Inside each large joint of a rover arm, a thin steel gear cup is bolted by its boss to the output shaft. Six M4 heads directly on that boss would overhang it and press on the cup's flexing floor. I want a part between heads and boss that prevents this.

Take the boss's inner face as datum.
- Boss: 23 mm across, 11 mm bore, 2.4 mm thick. The flexing floor continues flush from its edge and must not be touched.
- Screws: six on a 17 mm circle, heads 7 mm across and 4 mm high, each tightened to 5.5 kN.
- Two 3 mm torque pins on an 18.5 mm circle end inside the boss, 0.1 mm short of the datum face, and need covering so that they stay in.
- The cup is 34.4 mm across inside. The wave generator's screw comes to 14.3 mm from the datum.

The joint passes up to 45 N m, in the cold. Three per arm, twelve a year.

The screw heads reach out to a 24 mm circle, past the 23 mm boss. A single ring, 24.5 mm across and 2 mm thick, supports all six heads. A 0.75 mm chamfer on its boss side brings the contact face back to 23 mm, so it never touches the flexing floor.

A spigot of 10.96 mm, 1.5 mm long, centres the ring in the boss. The bore is 7 mm. Six 4.5 mm holes take the screws. There are no holes for the torque pins: the plain face covers them and keeps them in.

Together the screws clamp with 33 kN. At a friction of 0.15 on the 8.5 mm radius that gives about 42 N m; the pins cover the rest of the 45.

It is turned from 303 stainless bar and drilled in a jig. Ring and heads take up 6 mm, leaving 8.3 mm to the wave generator's screw.

CAD program (build123d, mm):

```python
"""Cup clamp. Spreads the screws' force over the flexspline's boss, and keeps their heads off its diaphragm.
The boss's inner face is at z = 21.1; the boss lies above it, and the screw heads below."""

from math import cos, radians, sin
from types import SimpleNamespace as Sizes
from build123d import *

FIT = 0.04
LEAD = 0.3
CLEAR = {1.6: 1.8, 2: 2.4, 2.5: 2.9, 3: 3.4, 4: 4.5, 5: 5.5}  # ISO 273 medium
LARGE = Sizes(od=54, top=30, pad=34, spline=50, spline_t=6, throat=38, pcd=44, m=3, cup=35.6, cup_end=23.5, boss=23, boss_t=2.4, boss_bore=11,
              boss_pcd=17, boss_m=4, pin_pcd=18.5, clamp=(24.5, 2), room=37, bearing=(40, 50, 6), first=13, gap=2, seal=(43, 48), end=31.5)
NECK = Sizes(d=24, pcd=17, pilot=10, bore=7)  # only the bore is used here, as the clamp's own
UP = Vector(0, 0, 1)
SIX = range(0, 360, 60)
CUT = Mode.SUBTRACT


def polar(r, angle, z=0.0):
    return Vector(r * cos(radians(angle)), r * sin(radians(angle)), z)


def around(pcd, angles, z):
    return [polar(pcd / 2, a, z) for a in angles]


def profile(*corners):
    """Half section of a turned piece through (diameter, z); a third number chamfers that corner."""
    spots, points = [Vector(c[0] / 2, c[1]) for c in corners], []
    for k, corner in enumerate(corners):
        sides = (spots[k - 1], spots[(k + 1) % len(spots)])
        points += [spots[k] + (s - spots[k]).normalized() * corner[2] for s in sides] if len(corner) > 2 else [spots[k]]
    return Plane.XZ * Face(Wire.make_polygon(points))


def mouths(points, way):
    """Places at the points, with z out of the face; no way means radially outward."""
    return [Plane(p, z_dir=way or Vector(p.X, p.Y)).location for p in map(Vector, points)]


def drill(points, way, d, depth):
    with Locations(*mouths(points, way)):
        Cylinder(d / 2, depth, align=(Align.CENTER, Align.CENTER, Align.MAX), mode=CUT)


g = LARGE

(d, thick), floor = g.clamp, g.cup_end - g.boss_t
with BuildPart() as p:
    revolve(profile((NECK.bore, floor - thick), (d, floor - thick), (d, floor, (d - g.boss) / 2), (g.boss_bore - FIT, floor),
                    (g.boss_bore - FIT, floor + 1.5, LEAD), (NECK.bore, floor + 1.5)), Axis.Z)
    drill(around(g.boss_pcd, SIX, floor), UP, CLEAR[g.boss_m], thick)

result = p.part
```
